- Joins a hand grip to the shaft of a cable feeder.
- Shaft: hexagon, 8.95 mm across flats. In one flat is a dimple, 5.2 mm wide and 1 mm deep, 4 mm outward from the arm's inner face, for the tip of an M5 × 12 cap screw that keeps the arm on.
- Grip: held by an M8 bolt that enters from the outer side and has 8 mm of length left for the arm. The middle of the grip is 41 mm outside the arm.
- Working torque up to 3.9 N·m, with at most 60 N at the hand.
- A user may lean on the grip with 200 N in any crank position.
- The arm comes off whenever a drill takes over the drive.
- Indoors, handled daily; 3,000 a year.

With 60 N allowed, 3.9 N·m needs at least 65 mm of radius. I take 82 mm, which brings the hand force to 48 N and leaves something for friction.

Bright C45 flat of 20 × 8 mm already has the right section, so the arm is just sawn to 100 mm, drilled, tapped and broached, then zinc plated. The 8 mm thickness gives the grip bolt 6.4 turns of thread.

When someone leans along the arm, 200 N at 45 mm from its middle plane bends it flatwise with 9 N·m. At the hexagon, where the M5 hole also cuts the section, that makes about 87 MPa, well below yield.

The hexagon hole is 9 mm, so the arm slides on by hand. The M5 thread runs from the long edge into one flat of the hexagon, 5.5 mm of it. Its screw presses out the play and stands in the dimple.

The part in OpenSCAD (millimetres):

```openscad
// Crank arm. Lies along X from the shaft's axis.

$fn = 96;

HEXAGON = 9;
ARM_T = 8;
ARM_W = 20;
ARM_L = 100;
CRANK_R = 82;
M5 = 5;
M8 = 8;
eps = 0.01;

difference() {
    linear_extrude(ARM_T)
        difference() {
            translate([-ARM_W / 2, -ARM_W / 2])
                square([ARM_L, ARM_W]);
            circle(d = HEXAGON / cos(30), $fn = 6);
            translate([CRANK_R, 0])
                circle(d = M8);
        }
    translate([0, 0, ARM_T / 2])
        rotate([90, 0, 0])
            cylinder(d = M5, h = ARM_W / 2 + eps);
}
```
